One person pushes a 200 kg welding cart with this handle. It stands on the two side rails, welded to their flat tops at centres 670 mm apart, 55 ahead of the frame's rear end. The rail tops are 230 above the floor. The hands should be 800 to 900 up and far enough back that shins clear the frame.

A welder stands just ahead of the feet, up to 625 above the rails. Two things are welded to the handle later: a pendant rail on the rear of one upright, reaching 470 above the side rail, and a flat stop-button plate, 200 long, set diagonally across one grip corner with its middle 65 in from both tubes' centre lines.

Design for a 400 N shove when a wheel meets a sill. 300 a year.

One tube bent into a hoop gives both uprights and the grip without a joint where the hands go. I use S235 tube, 30 × 2 mm, which is comfortable to hold and sits on the rails' flat tops.

The uprights rise straight for 475 mm, just past the pendant rail, then lean back 65° from vertical. That puts the grip's centre 830 above the floor and 166 behind the feet, so 111 behind the frame.

All four bends have the same 75 mm centre-line radius, so one bending die serves. Between the two bends on each side there are 60 mm of straight tube, which the bender can grip and on which the stop plate lands.

A 400 N shove at 600 mm above the rails gives each foot 400 × 0.6 / 2 = 120 N m. With a modulus of 1,155 mm³ that is 104 MPa, less than half of yield.

The model, in build123d:

```python
"""Push handle."""

from math import cos, radians, sin, tan
from build123d import *

CART_WIDTH = 710
TUBE = 40
RAIL_Y = (CART_WIDTH - TUBE) / 2
PUSH_TUBE = 30
PUSH_WALL = 2
PUSH_RISE = 475
PUSH_BEND = 75
PUSH_LEAN = 65
PUSH_REACH = 60
CUT = Mode.SUBTRACT
PUSH_KNEE = Vector(0, 0, PUSH_RISE + PUSH_BEND * tan(radians(PUSH_LEAN / 2)))
PUSH_GRIP = PUSH_KNEE + Vector(sin(radians(PUSH_LEAN)), 0, cos(radians(PUSH_LEAN))) * (PUSH_KNEE.Z - PUSH_RISE + PUSH_REACH + PUSH_BEND)

knee, grip, side = PUSH_KNEE, PUSH_GRIP, Vector(0, RAIL_Y, 0)
with BuildPart() as handle:
    with BuildLine():
        FilletPolyline(-side, knee - side, grip - side, grip + side, knee + side, side, radius=PUSH_BEND)
    with BuildSketch(Plane(-side)):
        Circle(PUSH_TUBE / 2)
        Circle(PUSH_TUBE / 2 - PUSH_WALL, mode=CUT)
    sweep()

result = handle.part
```
